One shaft carries a wiping disc under a window cleaning robot and joins it to its gear, with up to 2 N m either way at 70 rpm and about 20 N along the axis. Heights are from the glass. Two ball bearings of 8 × 16 × 5 mm sit at z = 19 to 24 and z = 35 to 40. The gear fills z = 25 to 32; its bore is 12.12 mm with two flats 8.62 mm apart, and it must not move along the shaft. Another wheel turns above it from z = 33, 11.5 mm from the axis. The disc's hub has a 5.62 mm square socket from z = 9 to 18, with a 2 mm floor below it for a central M3 screw. The lower end gets damp; 120,000 are made a year.

Water reaches the lower end, so the shaft is stainless steel, in the 303 grade that cuts freely on a lathe.

It is 31 mm long. Both journals are 8.006 mm, a light press in the bearings, and are turned in one chucking so that they run true. The 12 mm body between them gives each bearing a shoulder.

Flats 8.5 mm apart start at z = 25, 1 mm above the lower shoulder. That leaves a ledge under the gear, and a standard 12 mm circlip in a groove at z = 32 holds it from above.

The disc end is a 5.5 mm square, whose 7.8 mm corners just fit inside the journal's diameter, so the bearing slides over it. An M3 thread 7 mm deep takes the screw. At 2 N m the bored square sees about 60 MPa in shear, well within the steel's strength. Square and flats are milled after turning.

The model, in FreeCAD:

```python
"""Output shaft."""

import math

import FreeCAD as App
import Part
from FreeCAD import Vector

BEARING_BORE = 8
BEARING_W = 5
LOWER_BEARING_Z = 19
UPPER_BEARING_Z = 35
SHAFT_Z = 9
SHAFT_D = 12
SQUARE = 5.5
SQUARE_TOP_Z = 18.5
GEAR_FLATS = 8.5
JOURNAL_OVER, SHAFT_CHAMFER = 0.006, 0.4  # k6
SHAFT_THREAD, SHAFT_THREAD_DEPTH, SHAFT_DRILL_DEPTH = 3, 7, 9
CLIP_GROOVE_D, CLIP_GROOVE_W = 11.5, 1.1  # DIN 471 12 x 1
GEAR_Z = 25
GEAR_W = 7


def tan(degrees):
    return math.tan(math.radians(degrees))


def turned(points):
    """A (radius, height) outline revolved about the Z axis."""
    corners = [Vector(r, 0, z) for r, z in points]
    face = Part.Face(Part.makePolygon(corners + corners[:1]))
    return face.revolve(Vector(0, 0, 0), Vector(0, 0, 1), 360)


def make_output_shaft():
    journal, body, groove, edge = (BEARING_BORE + JOURNAL_OVER) / 2, SHAFT_D / 2, CLIP_GROOVE_D / 2, SHAFT_CHAMFER
    low, clip, top = LOWER_BEARING_Z + BEARING_W, GEAR_Z + GEAR_W, UPPER_BEARING_Z + BEARING_W
    shaft = turned([(0, SHAFT_Z), (journal - edge, SHAFT_Z), (journal, SHAFT_Z + edge), (journal, low), (body, low), (body, clip), (groove, clip), (groove, clip + CLIP_GROOVE_W), (body, clip + CLIP_GROOVE_W),
                    (body, UPPER_BEARING_Z - edge), (body - edge, UPPER_BEARING_Z), (journal, UPPER_BEARING_Z), (journal, top - edge), (journal - edge, top), (0, top)])
    for flats, across, start, end in ((4, SQUARE, SHAFT_Z, SQUARE_TOP_Z), (2, GEAR_FLATS, GEAR_Z, UPPER_BEARING_Z)):
        for i in range(flats):
            cutter = Part.makeBox(4, SHAFT_D + 2, end - start, Vector(across / 2, -(SHAFT_D + 2) / 2, start))
            cutter.rotate(Vector(0, 0, 0), Vector(0, 0, 1), 90 + i * 360 / flats)
            shaft = shaft.cut(cutter)
    drill, tapped, drilled = 1.25, SHAFT_Z + SHAFT_THREAD_DEPTH, SHAFT_Z + SHAFT_DRILL_DEPTH
    shaft = shaft.cut(turned([(0, SHAFT_Z), (SHAFT_THREAD / 2, SHAFT_Z), (SHAFT_THREAD / 2, tapped), (drill, tapped), (drill, drilled), (0, drilled + drill * tan(31))]))
    return shaft.removeSplitter()


result = make_output_shaft()
Part.show(result)
```
